A motor's power lead rises out of a slot in the housing's flat top and has to leave along the motor, toward the shaft end. Design the piece that covers the slot and turns the lead.

Origin: midway between its two M2 screws, which lie at y = ±13.6; x points to the shaft end. The slot is 18 mm in y by 7 mm in x, centred there. A rubber gasket, 1.3 mm when free, lies between; it needs 1.0 mm when closed.

The lead has a 7.5 mm jacket and four 2.3 mm cores that bend at 7.2 mm radius. A cap nut, M12 x 1 and 14.8 mm across, screws on in front and squeezes a rubber ring, 10.9 mm outside, round the jacket.

Stay within 20 mm above the flat, nut included, and 12 mm behind the screws. People will pull on the lead. IP54, 105 °C, 20,000 yearly.

It is a small closed box with a threaded snout, so I mould it, in PA6 with 30% glass for heat and for the thread's strength. A slide forms the snout and its bore; the M12 x 1 thread is cut afterwards.

The lead's axis lies 9.5 mm above the foot. With the gasket's gap, the nut's top comes to 9.5 + 1 + 7.4 = 17.9 mm, inside the 20 mm. The box has 2 mm walls and is hollow to 12.9 mm, so the cores can make their turn inside. A 14.2 mm barrel rises out of the bevelled top and carries the spigot, whose bore just passes the jacket.

The foot is 2.7 mm thick and rises to 5.3 mm at the screws, which take the pull on the lead. Under each screw a boss 1 mm high rests on the housing, so the gasket is always squeezed to the same height.

CAD program (FreeCAD, mm):

```python
"""Power hood."""

import math
import FreeCAD as App
import Part
from FreeCAD import Vector

MOULD_DRAFT = 1
LEAD_IN = 0.5
HOOD_GAP = 1
HOOD_FOOT = [(-8.4, 11.6), (-3.4, 16), (3.4, 16), (8.4, 11.6)]
HOOD_PLATE, HOOD_EAR, HOOD_SCREW_Y = 2.7, 5.3, 13.6
HOOD_REAR, HOOD_FRONT, HOOD_WIDTH, HOOD_R = -7.5, 7.5, 22.8, 2.5
HOOD_SHOULDER, HOOD_HEIGHT, HOOD_BEVEL, HOOD_WALL = 10.6, 14.9, 2.5, 2
GLAND_D, GLAND_HEIGHT, GLAND_FROM, HUMP, HUMP_R = 14.2, 9.5, 8.4, (-4.5, 3.5), 20
GLAND_THREAD = 12
GLAND_SPIGOT = 4.9
GLAND_BORE = 7.9
FOOT_STOP = 4  # a boss round each screw limits the gasket's squeeze
M2_CLEAR = 2.3
GLAND_AXIS = (Vector(0, 0, GLAND_HEIGHT), Vector(1, 0, 0))


def tan(degrees):
    return math.tan(math.radians(degrees))


def both_sides(half):
    """An outline from its half above the x axis, counter-clockwise."""
    return [(x, -y) for x, y in half] + half[::-1]


def rectangle(length, width, x=0):
    """The corners of a rectangle centred on (x, 0)."""
    return both_sides([(x - length / 2, width / 2), (x + length / 2, width / 2)])


def round_corner(before, corner, after, radius, inset):
    """The start, middle and end of the arc that rounds a corner."""
    u, v = (before - corner).normalize(), (after - corner).normalize()
    half = u.getAngle(v) / 2
    inward = (u + v).normalize()
    centre = corner + inward * (radius / math.sin(half))
    reach = radius / math.tan(half)
    arc = [corner + u * reach, centre - inward * radius, corner + v * reach]
    return [centre + (point - centre) * (1 - inset / radius) for point in arc]


def outline(corners, inset=0):
    """A closed wire through (point, radius) corners; an inset needs every corner rounded."""
    spans = []
    for i, (point, radius) in enumerate(corners):
        if radius:
            before, after = corners[i - 1][0], corners[(i + 1) % len(corners)][0]
            spans.append(round_corner(before, point, after, radius, inset))
        else:
            spans.append([point])
    edges = []
    for i, span in enumerate(spans):
        edges.append(Part.LineSegment(spans[i - 1][-1], span[0]).toShape())
        if len(span) > 1:
            edges.append(Part.Arc(*span).toShape())
    return Part.Wire(edges)


def rounded(points, radius, z, inset=0):
    """A level outline with all its corners rounded."""
    return outline([(Vector(x, y, z), radius) for x, y in points], inset)


def drafted(points, radius, z, height):
    """A rounded plate whose sides lean in by the mould's draft."""
    return Part.makeLoft([rounded(points, radius, z),
                          rounded(points, radius, z + height, height * tan(MOULD_DRAFT))], True, True)


def turned(*points):
    """A half section through (radius, x) points, revolved about the gland's axis; a third number rounds that corner."""
    corners = [(Vector(point[1], point[0], GLAND_HEIGHT), point[2] if len(point) > 2 else 0) for point in points]
    return Part.Face(outline(corners)).revolve(*GLAND_AXIS, 360)


def foot_stops(screw_y, gap):
    """Two bosses under a cable exit's plate, which pass through its gasket."""
    return [Part.makeCone(FOOT_STOP / 2 - gap * tan(MOULD_DRAFT), FOOT_STOP / 2, gap, Vector(0, y, -gap))
            for y in (screw_y, -screw_y)]


def hood_box(inset, bottom):
    """The hood's box with its bevelled top; with an inset, the room in it."""
    length, middle = HOOD_FRONT - HOOD_REAR - 2 * inset, (HOOD_FRONT + HOOD_REAR) / 2
    width, lean = HOOD_WIDTH - 2 * inset, 2 * (HOOD_SHOULDER - bottom) * tan(MOULD_DRAFT)
    rows = [(bottom, middle, length, width), (HOOD_SHOULDER - inset / 4, middle, length - lean, width - lean),
            (HOOD_HEIGHT - inset, middle + HOOD_BEVEL / 4, length - lean - 1.5 * HOOD_BEVEL + inset / 2, width - lean - 2 * HOOD_BEVEL + inset)]
    box = Part.makeLoft([rounded(rectangle(along, across, x), HOOD_R - inset / 2, z)
                         for z, x, along, across in rows], True, True)
    if not inset:
        edges = [e for e in box.Edges
                 if min(abs(e.CenterOfMass.z - z) for z in (HOOD_SHOULDER, HOOD_HEIGHT)) < 0.01]
        box = box.makeFillet(1.5, edges)
    return box


def hood_room():
    """The room in the hood, which follows the barrel's rise."""
    flush, r = HOOD_HEIGHT - GLAND_HEIGHT - HOOD_WALL - 0.3, GLAND_D / 2 - HOOD_WALL
    rise = turned((0, HUMP[0] + 1), (flush, HUMP[0] + 1), (r, HUMP[1]), (0, HUMP[1]))
    return hood_box(HOOD_WALL, 0).fuse(rise)


def gland_bore(end):
    """The cable's way through the hood's front wall and spigot."""
    return Part.makeCone(GLAND_BORE / 2 - 0.1, GLAND_BORE / 2 - 0.1 + end * tan(MOULD_DRAFT), end, *GLAND_AXIS)


r, flush, tip = GLAND_D / 2, HOOD_HEIGHT - GLAND_HEIGHT - 0.2, GLAND_FROM + GLAND_SPIGOT
part = drafted(both_sides(HOOD_FOOT), 1.2, 0, HOOD_PLATE)
part = part.fuse([hood_box(0, HOOD_PLATE)] + foot_stops(HOOD_SCREW_Y, HOOD_GAP))
part = part.fuse(drafted(rectangle(7, 2 * (HOOD_FOOT[1][1] - 0.2)), 2, HOOD_PLATE, HOOD_EAR - HOOD_PLATE))
# The gland's barrel rises out of the top, and ends in the threaded spigot
barrel = turned((0, HUMP[0]), (flush, HUMP[0]), (r, HUMP[1], HUMP_R), (r - 0.1, GLAND_FROM), (GLAND_THREAD / 2, GLAND_FROM),
                (GLAND_THREAD / 2, tip - LEAD_IN), (GLAND_THREAD / 2 - LEAD_IN, tip), (0, tip))
part = part.fuse(barrel)
part = part.cut(hood_room()).cut(gland_bore(tip))
for y in (HOOD_SCREW_Y, -HOOD_SCREW_Y):
    part = part.cut(Part.makeCylinder(M2_CLEAR / 2, HOOD_HEIGHT + 2 * HOOD_GAP, Vector(0, y, -2 * HOOD_GAP)))

result = part.removeSplitter()
Part.show(result)
```
